Turned by two fingers, this screw locks the ball head of a mini tripod by lifting a cup against the ball with about 40 N. It runs level through an M4 x 0.7 thread in a housing of 25 mm outside and 12.1 mm bore, and its axis is 13.5 mm above the housing's lower face; the cup's greased foot is a 45° cone that widens from 1.6 mm radius at 10.6 mm height to 6 mm radius at 15 mm. One is made a year, for indoor use.

The screw must turn a sideways push into a lift, so its point has the same 45° slope as the cup's foot and touches it along a line. The point is 1.5 mm long and ends in a 1 mm flat. One turn lifts the cup by 0.7 mm.

To lift 40 N up a greased 45° slope I allow 60 N along the screw. That takes about 0.2 x 4 x 60 = 48 N mm, or 10 N at the rim of a 10 mm knob, which two fingers give easily. The knob is 5 mm long. The program draws its rim smooth; on the lathe it must get a straight knurl of 0.6 mm pitch for grip.

From point to knob the screw measures 10.5 mm. Locked, its tip is 5 mm from the housing's axis, so the knob stands 3 mm clear of the housing and can't bottom before the cup is tight. A relief 1.5 mm long behind the thread lets the die run out. I turn it in one piece from free-cutting brass, then tumble and plate it.

The part in CadQuery (millimetres):

```python
"""Lock screw, drawn upright: origin at the centre of the point's flat, knob toward -z. In the housing it lies level, with +z toward the housing's axis."""

import cadquery as cq

lock_d = 4
lock_len = 10.5
lock_tip = 1.5
knob_d = 10
knob_h = 5


def lock_outline():
    r, knob = lock_d / 2, knob_d / 2
    return [(0, 0), (r - lock_tip, 0), (r, -lock_tip), (r, 1.5 - lock_len), (r - 0.5, 1.5 - lock_len), (r - 0.5, -lock_len), (knob - 0.5, -lock_len), (knob, -lock_len - 0.5), (knob, 0.5 - lock_len - knob_h), (knob - 0.5, -lock_len - knob_h), (0, -lock_len - knob_h)]


screw = cq.Workplane("XZ").polyline(lock_outline()).close().revolve(360, (0, 0), (0, 1))

result = screw
```
